Two of these run fore and aft in a survey drone's pod and hold the wing. Positions are from the front end and the underside.

- It spans 360 mm between two sheet frames. Each frame has two M4 screws, 10 mm apart, 7 mm up.
- The wing stands on its top, 14 mm up. M5 bolts come down at 160 and 338 mm and pull with up to 600 N and 230 N.
- A connector plate 40 mm wide lies on top, centred at 262 mm, with M3 screws 10 mm either side of centre.
- Two upright plates, 3 mm thick with feet 13.6 mm wide, are glued in at 32 to 35 mm and 101 to 104 mm. Their feet end 2.1 mm up.
- A thin tray is bonded along the underside as a petrol barrier.
- Weight matters. 120 a year.

This is a beam held at both ends, with its worst load near the middle. The front frame takes 347 N, which gives about 51 N m beside the front bolt.

A solid bar would carry that easily but weigh too much, so a 20 × 14 mm bar of 7075 is milled out from above. Three pockets 14 mm wide leave side walls of 3 mm and a floor of 2 mm. This section has a modulus of 251 mm³ and works at about 204 MPa, against a yield near 500. The floor stays closed between the bolts, so the tray has a continuous face to bond to.

Full depth remains where threads need it: at both ends, round the M5 bolts and under the connector plate. The plates' feet drop into the first pocket, whose walls locate them sideways. Pocket ends are round, as the cutter leaves them. The end threads are 10 mm deep, 2.5 diameters.

CAD program (build123d, mm):

```python
"""Wing rail. Ties the main frames together and takes two wing bolts.."""

from collections import namedtuple
from build123d import *

PLATE = 2
PITCH = {2: 0.4, 2.5: 0.45, 3: 0.5, 4: 0.7, 5: 0.8, 6: 1}  # ISO 261 coarse
SIDES = (-1, 1)  # left, right
FRONT_FRAME_X = -112
REAR_FRAME_X = 250
RAIL_WIDTH = 20
RAIL_HEIGHT = 14
RAIL_SCREW_Y = 5
RAIL_WEB = 2
RAIL_POCKET_WIDTH = 14
RAIL_LENGTH = REAR_FRAME_X - FRONT_FRAME_X - PLATE
BOLT_XS = (50, 228)
ROOT_PLUG_X = 152
BRIDGE_WIDTH = 40
BRIDGE_SCREW_X = 10
Drilling = namedtuple("Drilling", "at along d depth tapped", defaults=(False,))
FROM_BASE = (Align.CENTER, Align.CENTER, Align.MIN)
CUT = Mode.SUBTRACT
X = Vector(1, 0, 0)
Z = Vector(0, 0, 1)


def facing(at, z_dir, x_dir=None):
    return Plane(origin=at, z_dir=z_dir, x_dir=x_dir)


def rod(at, along, d, length, mode=Mode.ADD):
    """A cylinder from a point, in the part that is being built."""
    with Locations(facing(at, along)):
        Cylinder(d / 2, length, align=FROM_BASE, mode=mode)


def block(xs, ys, zs, mode=Mode.ADD, on=Plane.XY):
    """A box between limits, in the part that is being built."""
    with Locations(on.location * Pos(min(xs), min(ys), min(zs))):
        Box(*(abs(b - a) for a, b in (xs, ys, zs)), align=Align.MIN, mode=mode)


def drill(holes):
    """Plain and tapped holes; the core of a tapped hole runs three pitches past its thread."""
    for hole in holes:
        rod(hole.at, hole.along, hole.d, hole.depth, CUT)
        if hole.tapped:
            rod(hole.at, hole.along, hole.d - PITCH[hole.d], hole.depth + 3 * PITCH[hole.d], CUT)


*RAIL_BOLT_XS, RAIL_LAND_X = [x - FRONT_FRAME_X - PLATE for x in (*BOLT_XS, ROOT_PLUG_X)]
RAIL_POCKETS = [(20, RAIL_BOLT_XS[0] - 10), (RAIL_BOLT_XS[0] + 10, RAIL_LAND_X - BRIDGE_WIDTH / 2), (RAIL_LAND_X + BRIDGE_WIDTH / 2, RAIL_BOLT_XS[1] - 10)]
RAIL_END_HOLES = [Drilling((x, k * RAIL_SCREW_Y, RAIL_HEIGHT / 2), X * way, 4, 10, True) for x, way in ((0, 1), (RAIL_LENGTH, -1)) for k in SIDES]
RAIL_BOLT_HOLES = [Drilling((x, 0, RAIL_HEIGHT), -Z, 5, RAIL_HEIGHT, True) for x in RAIL_BOLT_XS]
RAIL_LAND_HOLES = [Drilling((RAIL_LAND_X + k * BRIDGE_SCREW_X, 0, RAIL_HEIGHT), -Z, 3, 7, True) for k in SIDES]

with BuildPart() as rail:
    block((0, RAIL_LENGTH), (-RAIL_WIDTH / 2, RAIL_WIDTH / 2), (0, RAIL_HEIGHT))
    with BuildSketch(Plane.XY.offset(RAIL_WEB)):
        for x0, x1 in RAIL_POCKETS:
            with Locations(((x0 + x1) / 2, 0)):
                SlotOverall(x1 - x0, RAIL_POCKET_WIDTH)
    extrude(amount=RAIL_HEIGHT, mode=CUT)
    drill(RAIL_END_HOLES + RAIL_BOLT_HOLES + RAIL_LAND_HOLES)

result = rail.part
```
